Each corner post of a robot's upper frame needs a foot by which it is bolted to the chassis. The post is a 30 mm square steel tube, and its centre is the datum. Two M8 threads wait below, 44.5 and 76.5 towards the robot's centre line, both also 19.5 towards its middle lengthways. Between foot and threads lie a 3 mm floor sheet and a 4.8 mm chassis flange.

Covers lie against the post's two outer faces, so nothing may stand out past them. The post presses down with up to 2 kN. When a load runs against the stop on the deck, 800 N shared by four posts also bends each foot with about 44 N m, across the robot. Frame and chassis are separate weldments and may be 2 mm out. The same piece should fit all four corners. Yearly quantity: 400.

The bolts can only stand beside the post, on its inner side, so the foot is a flat plate of 105 x 49.5 mm with the post welded on one corner. Being flat, it serves left and right by being turned over.

The 44 N m decide the thickness. At 6.35 mm the plate's section modulus through a bolt hole is 252 mm³, which gives 175 MPa in S235. A 4.76 plate would reach about 311, past yield.

Both bolt holes are 12 mm for M8, so each bolt can shift 2 mm any way when the two weldments don't quite match. Thick washers must bridge holes that wide. The plate ends flush with one outer face of the post and 0.5 short of the other, so neither cover is pushed out.

It is laser-cut with 3 mm corner radii, and coated with the frame.

CAD program (CadQuery, mm):

```python
"""Foot, as it lies at one front corner.

The origin is the robot's centre in plan, at half the plate's thickness; x runs across the robot, y lengthways, z up.
The post's centre stands at x = 298.48, y = -341.48.
"""

import cadquery as cq

SKIN = 1.52
SLAB = 6.35
TUBE = 30
HALF_W = 315
CORE_FLANGE_Y = 307
RECESS_Y = 358
INNER_X = HALF_W - SKIN
POST_Y = RECESS_Y - SKIN - TUBE / 2
FOOT_X = 208
FOOT_BOLT_X = (222, 254)
FOOT_BOLT_Y = 322
FOOT_HOLE = 12


def make_foot():
    x0, x1 = FOOT_X, INNER_X - 0.5
    y0, y1 = -POST_Y - TUBE / 2, -CORE_FLANGE_Y
    return (
        cq.Workplane("XY")
        .box(x1 - x0, y1 - y0, SLAB)
        .translate(((x0 + x1) / 2, (y0 + y1) / 2, 0))
        .edges("|Z")
        .fillet(3)
        .faces(">Z")
        .workplane(origin=(0, 0, SLAB / 2))
        .pushPoints([(x, -FOOT_BOLT_Y) for x in FOOT_BOLT_X])
        .hole(FOOT_HOLE)
    )


result = make_foot()
```
